Three leads run through the hinge of a drone's folding arm: two of 4.6 mm and one of 2.6 mm over their braided sleeves. Each time the arm folds, the open hinge draws 24 mm of lead from the body side, and this part must anchor the leads on the arm side so that no slack creeps into the tube. It sits in a smooth 27 mm bore, 6.5 mm deep from the joint's face to the end of the tube, and must stay clear of that face. The leads lie in a row 6 mm off the bore's axis, the thin one in the middle and the others 5.5 mm to each side. Temperatures run from -10 to +40 °C. 900 a year.

A plain rubber disc does the whole job: it wedges in the bore and grips the leads, with no screw near the joint. EPDM stays springy in the cold and stands up to weather. Cut from 3 mm sheet, it needs only a simple die.

The disc is 27.6 mm across for the 27 mm bore. That 0.6 mm holds it in place and also closes the rubber round the leads. The three holes are the size of the sleeves, 4.6, 4.6 and 2.6 mm, so the leads can be drawn through before the disc is pressed home. About 1.9 mm of rubber is left between neighbouring holes, so they don't tear into each other.

At 3 mm thick it uses less than half the 6.5 mm depth, which leaves room to push it in past the joint's face. The holes aren't slit, so the leads' plugs go on afterwards.

The part in build123d (millimetres):

```python
"""Lead grip. Pressed into the socket's cable way. It holds the leads clear of the joint's faces and lets none of their slack into the tube."""

from build123d import *

AXIS_Z = 20                     # arm axis above the pivot
SOCKET_WAY = 27
LEAD_Z, LEAD_PITCH, POWER_LEAD_D, SIGNAL_LEAD_D = AXIS_Z - 6, 5.5, 4.6, 2.6     # the arm's three leads, over their braided sleeves
ARM_LEADS = [(LEAD_PITCH, POWER_LEAD_D), (-LEAD_PITCH, POWER_LEAD_D), (0, SIGNAL_LEAD_D)]
GRIP_T = 3
GRIP_SQUEEZE = 0.6

with BuildPart() as grip:
    with BuildSketch():
        Circle((SOCKET_WAY + GRIP_SQUEEZE) / 2)
        for y, d in ARM_LEADS:
            with Locations((AXIS_Z - LEAD_Z, y)):
                Circle(d / 2, mode=Mode.SUBTRACT)
    extrude(amount=GRIP_T)

result = grip.part
```
